- Job: the foot of a folding camera lift on a crawler's deck. It also brings the lift's cable out of the sealed body.
- Datum: y runs aft from the middle axle, z up from it.
- Deck: a 4 mm lid, top at z = 54, ending at y = 176, with a 12 mm cable hole at y = 160. The body holds gas at 1 bar.
- Two 5 mm side plates, inner faces 42 mm apart, carry the arm's pivot at (136, 93). The arm's ears have a radius of 12.5 mm.
- Two links pivot at (88, 65), outside the plates, on M4 screws.
- Gas spring, 120 N: eye 8 mm wide on a 6 mm pin at (120, 70). It points forward, 8 to 43 degrees above level.
- Cable gland, M8 x 1.25, facing forward at (149, 93).
- Fully raised, the arm's heel stops against a vertical face at y = 149, between z = 106 and 115, with 25 N m about its pivot.
- 200 a year.

One block does three jobs here: foot, stop and cable duct. At 200 a year it is milled from 6061, the profile first.

The foot is 42 mm wide, to fit between the side plates. Its top is at z = 78, which leaves 2.5 mm under the arm's ears. Behind it a tower rises to z = 115, and its front face at y = 149 is the stop. The heel meets it about 17.5 mm above the pivot, so 25 N m becomes 1.4 kN, which the tower takes easily.

A 14 mm shaft runs up inside the tower and meets the gland's thread. The gland sits at the height of the arm's pivot, so the cable moves little as the arm swings.

An 8.4 mm slot, open to the front and the top, lets the gas spring swing on its cross pin. Four M4 threads in the sole take screws from below. They lie inside the O-ring groove, so they need no seals of their own. Each flank has three M4 threads, for the side plate and the link's pivot.

The part in CadQuery (millimetres):

```python
"""Lift base. Foot for the pivots, and a tower that leads the cable out on the arm's axis and stops the arm."""

from math import radians, tan
import cadquery as cq

RIGHT = (-1, 0, 0)
AFT = (0, 1, 0)
UP = (0, 0, 1)
BOTH = (1, -1)
PITCH = {1.6: 0.35, 2: 0.4, 2.5: 0.45, 3: 0.5, 4: 0.7, 5: 0.8}
GLAND_THREAD = (8, 1.25)
GROOVE_W = 2.1
GROOVE_DEEP = 1.15
REAR = 176
DECK = 50
LID_T = 4
ARM_ANGLE = 31
LINK_FOOT, ARM_FOOT = (88, 65), (136, 93)
BASE_HALF = 21
BASE_FRONT = 78
BASE_TOP = 78
TOWER_Y = 149
TOWER_TOP = 115
TAIL_Y = 186
SHAFT_Y = 161.5
BASE_SCREWS = [(s * 11, y) for s in BOTH for y in (100, 142)]
LIFT_CHEEK_SCREWS = [(131, 70), (157, 66)]
STRUT_FOOT = (120, 70)
STRUT_PIN_D = 6
CLEVIS = 8.4


def profile(*corners):
    """The body from its side outline; a third number rounds that corner."""
    body = (
        cq.Workplane("YZ")
        .workplane(offset=-BASE_HALF)
        .polyline([c[:2] for c in corners])
        .close()
        .extrude(2 * BASE_HALF)
    )
    for y, z, radius in (c for c in corners if len(c) == 3):
        body = body.edges(cq.selectors.NearestToPointSelector((0, y, z))).fillet(radius)
    return body


def oblong(half, y0, y1, radius, z, height):
    """An upright block with rounded corners, standing on z."""
    return (
        cq.Workplane("XY", origin=(0, (y0 + y1) / 2, z))
        .rect(2 * half, y1 - y0)
        .extrude(height)
        .edges("|Z")
        .fillet(radius)
    )


def holes(body, points, way, d, depth):
    for p in points:
        body = body.cut(cq.Workplane(obj=cq.Solid.makeCylinder(d / 2, depth, cq.Vector(*p), cq.Vector(*way))))
    return body


def tapped(body, points, way, d, reach):
    """Blind threads for screws that reach so far in; the tap goes past the tip, and the drill past the tap."""
    spare = round(1.5 * PITCH[d] + 0.15, 1)
    body = holes(body, points, way, d, reach + spare)
    return holes(body, points, way, d - PITCH[d], reach + 2 * spare)


def base_seal(by):
    """The seal's path, grown by so much and as deep as the groove."""
    return oblong(BASE_HALF - 3.5 + by, BASE_FRONT + 4 - by, REAR - 3.5 + by, 8 + by, sole, GROOVE_DEEP)


sole = DECK + LID_T
tail = TOWER_TOP - (TAIL_Y - TOWER_Y) * tan(radians(ARM_ANGLE))

part = profile((BASE_FRONT, sole), (REAR, sole), (REAR, 80, 9), (TAIL_Y, 86, 3), (TAIL_Y, tail, 5), (TOWER_Y, TOWER_TOP),
               (TOWER_Y, BASE_TOP, 8.5), (92, BASE_TOP, 8), (BASE_FRONT, 68, 4))
part = part.cut(oblong(CLEVIS / 2, BASE_FRONT - 10, STRUT_FOOT[0] + 11, 3.5, STRUT_FOOT[1] - 7, 20))
part = part.cut(base_seal(GROOVE_W / 2).cut(base_seal(-GROOVE_W / 2)))
part = holes(part, [(BASE_HALF, *STRUT_FOOT)], RIGHT, STRUT_PIN_D + 0.03, 2 * BASE_HALF)
part = holes(part, [(0, SHAFT_Y, sole)], UP, 14, ARM_FOOT[1] + 6 - sole)
part = holes(part, [(0, TOWER_Y, ARM_FOOT[1])], AFT, GLAND_THREAD[0], SHAFT_Y - TOWER_Y)
part = tapped(part, [(x, y, sole) for x, y in BASE_SCREWS], UP, 4, 6)
for s in BOTH:
    part = tapped(part, [(s * BASE_HALF, y, z) for y, z in LIFT_CHEEK_SCREWS + [LINK_FOOT]], (-s, 0, 0), 4, 7)

result = part
```
